A toothed belt has to drive the hollow input of a robot's roll reducer, which lies deep in a housing. From the input's end face, which has a 54 mm spigot and six M4 threads on a 45 mm circle, the belt's middle is 94 mm away. The belt has a 5 mm round-tooth pitch, is 15 mm wide, runs on 40 teeth and pulls sideways with up to 250 N at 3,000 rpm. A web of the housing can hold a 60 × 78 × 10 mm bearing, its middle 75 mm from the input's face. The part enters from the reducer's side through that bearing's 78 mm seat, and the belt is laid on from the other end. The motor's pulley has one flange, on the side away from the reducer. A 28 mm shaft runs through the centre. The reducer's input should carry little side load. 150 a year.

Without support, the whole belt pull would hang 94 mm out on the reducer's input. So the part is a long cup, 103 mm from the input's face to its open end, that runs in the web's bearing only 19 mm from the belt. The bearing then takes about 310 N and the input about 60 N.

The cup is turned from 6061. Its 53 mm bore clears the shaft and gives a key a straight way to the six screws in the 6 mm floor. The neck is slightly thinner than the bearing's 60 mm seat, so the bearing slides along it freely.

A single 70 mm flange stands between bearing and teeth. It passes the 78 mm bore and keeps the belt off the bearing. The other end stays open, so the belt slides on. The teeth are milled to the belt's form and left bare, so their wear must be checked whenever the belt is changed.

The part in build123d (millimetres):

```python
"""Roll pulley."""

import math
from collections import namedtuple
from build123d import *

LEAD = 0.5  # lead-in chamfer
Thread = namedtuple("Thread", "pitch clear head key sink")  # ISO 4762: clearance hole, head, key, counterbore
M = {3: Thread(0.5, 3.4, 5.5, 2.5, 6.5), 4: Thread(0.7, 4.5, 7, 3, 8), 5: Thread(0.8, 5.5, 8.5, 4, 9.5), 6: Thread(1, 6.6, 10, 5, 11),
     8: Thread(1.25, 9, 13, 6, 15), 10: Thread(1.5, 11, 16, 8, 18), 12: Thread(1.75, 13.5, 18, 10, 20), 16: Thread(2, 18, 24, 14, 30)}
ROLL_SEAT = -134
ROLL_MOTOR_X = 25
BEND_MOTOR_X = 57
ROLL_INPUT_D = 54
ROLL_INPUT_CIRCLE = 45
ROLL_INPUT_END = 39.5
B6812 = (60, 78, 10)
Belt = namedtuple("Belt", "pitch teeth width pld groove depth tip back hub hub_l rim")  # HTD, with its two equal pulleys
BELT_5M = Belt(5, 40, 15, 0.57, 3.2, 2.2, 0.45, 1.1, 36, 11, 1.5)
PULLEY_GAP = 5  # from a wrist motor's flange to its pulley's hub
X, Y, Z, O = Vector(1, 0, 0), Vector(0, 1, 0), Vector(0, 0, 1), Vector(0, 0, 0)
CUT = Mode.SUBTRACT


def polar(r, angle):
    return r * math.cos(math.radians(angle)), r * math.sin(math.radians(angle))


def at(spot, way=Z, turn=0):
    """A place whose z points along way; its x is the product's x, or y if way lies along x."""
    return Plane(origin=spot, x_dir=Y if abs(way.X) > 0.99 else X - way * way.X, z_dir=way).location * Rot(0, 0, turn)


def ring(centre, way, diameter, count, start=0, step=None):
    """Spots on a bolt circle."""
    return [(at(centre, way) * Pos(*polar(diameter / 2, start + k * (step or 360 / count)))).position for k in range(count)]


def corners(points, chamfers=False):
    """For each corner (u, v) or (u, v, size): where it starts, its arc's middle if it is round, and where it ends."""
    for k, point in enumerate(points):
        p, size = Vector(*point[:2]), point[2] if len(point) > 2 else 0
        a, b = ((Vector(*points[(k + step) % len(points)][:2]) - p).normalized() for step in (-1, 1))
        half = math.radians(a.get_angle(b)) / 2
        if chamfers and size <= 1:
            yield p + a * size, None, p + b * size
        else:
            run = size / math.tan(half)
            yield p + a * run, p + (a + b).normalized() * (size / math.sin(half) - size) if size else None, p + b * run


def closed(turns):
    edges = []
    for (start, middle, end), (following, *_) in zip(turns, turns[1:] + turns[:1]):
        if middle is not None:
            edges.append(Edge.make_three_point_arc(start, middle, end))
        elif (end - start).length > 1e-6:
            edges.append(Edge.make_line(start, end))
        if (following - end).length > 1e-6:
            edges.append(Edge.make_line(end, following))
    return Face(Wire(edges))


def outline(*points):
    """A face through corners (u, v) or (u, v, radius)."""
    return closed(list(corners(points)))


def oblong(w, h, r, u=0, v=0):
    return outline((u - w / 2, v - h / 2, r), (u + w / 2, v - h / 2, r), (u + w / 2, v + h / 2, r), (u - w / 2, v + h / 2, r))


def wrap_turns(*circles):
    """Start, middle and end of the arc on each circle."""
    ways = []
    for (u0, v0, r0), (u1, v1, r1) in zip(circles, circles[1:] + circles[:1]):
        ways.append(math.degrees(math.atan2(v1 - v0, u1 - u0) - math.acos((r0 - r1) / math.hypot(u1 - u0, v1 - v0))))
    turns = []
    for k, (u, v, r) in enumerate(circles):
        sweep = (ways[k] - ways[k - 1]) % 360 if r > 0 else -((ways[k - 1] - ways[k]) % 360)
        turns.append(tuple(Vector(u, v) + Vector(*polar(r, ways[k - 1] + sweep * part)) for part in (0, 0.5, 1)))
    return turns


def wrap(*circles):
    """A face drawn anticlockwise round circles (u, v, radius); a negative radius is a hollow."""
    return closed(wrap_turns(*circles))


def disc(r, u=0, v=0):
    return Face(Wire.make_circle(r, Plane(origin=(u, v, 0))))


def section(points):
    """Half the section of a turned piece, (radius, z): a third number up to 1 is a chamfer, a larger one a radius."""
    return Plane.XZ * closed(list(corners(points, chamfers=True)))


def spun(points, place=Location()):
    return place * Solid.revolve(section(points), 360, Axis.Z)


def prism(face, plane, start, end, edge=0, draft=0):
    """The face, drawn on that plane, from start to end along its normal: drafted toward the end, and rounded there."""
    way = 1 if end > start else -1
    base = Pos(0, 0, start) * face
    base = base if base.normal_at().Z * way > 0 else -base
    solid = Solid.extrude_taper(base, Z * (end - start), draft) if draft else Solid.extrude(base, Z * (end - start))
    if edge:
        solid = solid.fillet(edge, solid.faces().sort_by(Axis.Z)[-1 if way > 0 else 0].edges())
    return plane.location * solid


Facing = namedtuple("Facing", "name way spot size stock")  # an open face, size (along, across)
Holes = namedtuple("Holes", "name way spots d depth kind above", defaults=("drill", 0))  # spots on the surface; kind: drill, tap or ream; above: cast metal over the spots
Spigot = namedtuple("Spigot", "name way spot d height clear")  # a round journal left standing on spot, in a cleared circle
BackFace = namedtuple("BackFace", "name way spot inner outer width")  # a ring that a disc cutter takes out under spot: the far side of a collar, or a groove
Grooves = namedtuple("Grooves", "name way spot belt height")  # the teeth of a timing pulley, standing on spot
POINT = math.tan(math.radians(20))  # a 140 degree drill


def hole_section(holes):
    r, depth = holes.d / 2, holes.depth
    if holes.kind == "drill":
        return [(0, holes.above), (r, holes.above), (r, -depth), (0, -depth - r * POINT)]
    core, further = (round(holes.d - M[holes.d].pitch + 0.001, 1) / 2, 2 * M[holes.d].pitch) if holes.kind == "tap" else (r - 0.1, 1)
    return [(0, holes.above), (r, holes.above), (r, -depth), (core, -depth), (core, -depth - further), (0, -depth - further - core * POINT)]


def pitch_radius(belt):
    return belt.pitch * belt.teeth / math.tau


def groove_circles(belt):
    """An HTD groove on the x axis: the round of one tooth tip, the root, and the round of the next tip."""
    outer, root = pitch_radius(belt) - belt.pld, belt.groove / 2
    aside = math.degrees(math.asin((root + belt.tip + 0.03) / (outer - belt.tip)))
    return [(*polar(outer - belt.tip, -aside), belt.tip), (outer - belt.depth + root, 0, -root), (*polar(outer - belt.tip, aside), belt.tip)]


def toothed(belt):
    return wrap(*((*tuple(Vector(u, v).rotate(Axis.Z, 360 * k / belt.teeth))[:2], r) for k in range(belt.teeth) for u, v, r in groove_circles(belt)))


def cutters(f):
    """The metal that a feature takes away."""
    if isinstance(f, Facing):
        return [at(f.spot, f.way) * prism(oblong(*f.size, 0), Plane.XY, 0, f.stock + 1)]
    if isinstance(f, Spigot):
        return [spun([(f.d / 2, 0), (f.clear / 2, 0), (f.clear / 2, f.height), (f.d / 2 - LEAD, f.height), (f.d / 2, f.height - LEAD)], at(f.spot, f.way))]
    if isinstance(f, BackFace):
        return [spun([(f.inner / 2, 0), (f.inner / 2, -f.width), (f.outer / 2 + 5, -f.width), (f.outer / 2 + 5, 0)], at(f.spot, f.way))]
    if isinstance(f, Grooves):
        return [at(f.spot, f.way) * prism(disc(pitch_radius(f.belt) + 1) - toothed(f.belt), Plane.XY, 0, f.height)]
    if isinstance(f, Holes):
        tool = spun(hole_section(f))
    elif isinstance(f.size, tuple):
        tool = prism(oblong(*f.size), Plane.XY, 0, f.height)
    elif f.mouth:
        tool = spun([(0, 0), (f.size / 2, 0), (f.size / 2, f.mouth - LEAD), (f.size / 2 + LEAD, f.mouth), (0, f.mouth)])
    else:
        tool = Solid.make_cylinder(f.size / 2, f.height)
    return [at(spot, f.way) * tool for spot in f.spots]


def machine(features):
    """Cuts faces, pockets and holes into the piece that is being built."""
    if features:
        add([tool for f in features for tool in cutters(f)], mode=CUT)


def belt_middle(belt):
    """From a pulley's hub end to the middle of its teeth."""
    return belt.hub_l + belt.rim + (belt.width + 1.5) / 2


ROLL_BELT_X, BEND_BELT_X = (x - PULLEY_GAP - belt_middle(BELT_5M) for x in (ROLL_MOTOR_X, BEND_MOTOR_X))
ROLL_INPUT_X = ROLL_SEAT + ROLL_INPUT_END
CUP_L, CUP_TEETH, CUP_FLOOR, CUP_NECK_R, CUP_R = round(ROLL_BELT_X - ROLL_INPUT_X + 9), 18, 6, 28.8, 31.5
CUP_FLANGE_R, CUP_FLANGE_T = 35, 3  # it keeps the belt from running toward the bearing; the motor pulley's flange keeps it from running off the open end
CUP_SHOULDER = CUP_L - CUP_TEETH - CUP_FLANGE_T - 2  # a 6812 stands against it, 19 from the belt's middle: it takes 310 N of a 250 N pull, and the reducer's input 60 N
CUP_BEARING_Z = CUP_SHOULDER - B6812[2]
ROLL_PULLEY = [(18, 0, LEAD), (ROLL_INPUT_D / 2, 0), (ROLL_INPUT_D / 2, -3, LEAD), (CUP_NECK_R, -3, 0.3), (CUP_NECK_R, CUP_BEARING_Z - 4), (B6812[0] / 2, CUP_BEARING_Z - 1), (B6812[0] / 2, CUP_SHOULDER),
               (32.5, CUP_SHOULDER), (32.5, CUP_SHOULDER + 2), (CUP_FLANGE_R, CUP_SHOULDER + 2, LEAD),
               (CUP_FLANGE_R, CUP_L - CUP_TEETH), (CUP_R, CUP_L - CUP_TEETH), (CUP_R, CUP_L), (26.5, CUP_L, LEAD), (26.5, CUP_FLOOR), (18, CUP_FLOOR, LEAD)]
ROLL_PULLEY_HOLES = ring(O, -Z, ROLL_INPUT_CIRCLE, 6)
ROLL_PULLEY_FEATURES = [Holes("screws", -Z, ROLL_PULLEY_HOLES, M[4].clear, CUP_FLOOR + 1)]
ROLL_PULLEY_TEETH = [Grooves("HTD 5M teeth", Z, Z * (CUP_L - CUP_TEETH), BELT_5M, CUP_TEETH)]
profile = ROLL_PULLEY
features = ROLL_PULLEY_FEATURES + ROLL_PULLEY_TEETH

with BuildPart() as piece:
    revolve(section(profile), Axis.Z)
    machine(features)

result = piece.part
```
